Closes the bottom of an oil-filled damper and joins it to the lower eye.

- Datum: the eye's centre, heights upward along the damper.
- Eye: a steel ring 34.9 across and 26 wide, its axis square to the damper. It passes 3,000 N in compression, 1,500 N in tension and 7 Nm of twist.
- Shell: steel tube 38.1 × 1.5, its lower end at 33.5 mm. The joint must hold oil at 2 bar.
- Inner cylinder: stands inside on four feet, which lie on a cone at 30° to the horizontal, from radius 14.1 at height 28.2 to radius 14.8. They push down with up to 3,000 N and must be centred.
- A 10 mm hexagon bolt head hangs on the centreline down to 21.3, below an 18 mm washer whose underside is at 25.3.
- The bracket's jaws, 32 mm apart, reach up to 20 mm.
- Road salt and water. 30,000 a year.

One pressing can be floor, centring cone and neck at once. I draw it from 3.04 mm S235 sheet, which welds to both tube and ring, and paint it after welding.

The wall rises from a narrow neck into a 30° cone, so the cylinder's feet centre themselves on plain sheet with no machining. The neck's flat end, about 11 mm across, touches the ring and leaves room for a weld bead on each side. Its floor clears the bolt head by 0.8 mm. The cup grows past 32 mm across only at about 26 mm from the eye's centre, beyond the jaws.

The rim is 40.2 outside, which leaves a 1 mm ledge round the tube for an oil-tight fillet weld. Outside bends are 5.5 mm in radius, so the sheet isn't folded sharply. Stress under the eye's load is estimated at 136 MPa; the neck and its weld are to be tested.

CAD program (FreeCAD, mm):

```python
"""Base cup. z = 0 is the neck's flat end, 17.46 mm above the eye's centre."""

from math import radians, tan
import FreeCAD as App
import Part
from FreeCAD import Vector

CUP_D, CUP_T, CUP_H, CUP_CONE, CUP_BEND = 40.2, 3.04, 16, 30, 5.5
PIP_R, PIP_ROOT_R, PIP_H = 9, 12, 6  # the cup's neck, to which the eye is welded
CUP_FACE = [(0, 0), (PIP_R, 0), (PIP_ROOT_R, PIP_H),
            (CUP_D / 2, PIP_H + (CUP_D / 2 - PIP_ROOT_R) * tan(radians(CUP_CONE))), (CUP_D / 2, CUP_H)]

points = [Vector(r, 0, z) for r, z in CUP_FACE + [(0, CUP_H), (0, 0)]]
profile = Part.Face(Part.makePolygon(points))
cup = profile.revolve(Vector(0, 0, 0), Vector(0, 0, 1), 360)

bends = [e for e in cup.Edges
         if isinstance(e.Curve, Part.Circle) and e.Curve.Center.z < CUP_H - 0.1]
cup = cup.makeFillet(CUP_BEND, bends)

top = max(cup.Faces, key=lambda f: f.CenterOfMass.z)
result = cup.makeThickness([top], -CUP_T, 0.0001, True)
Part.show(result)
```
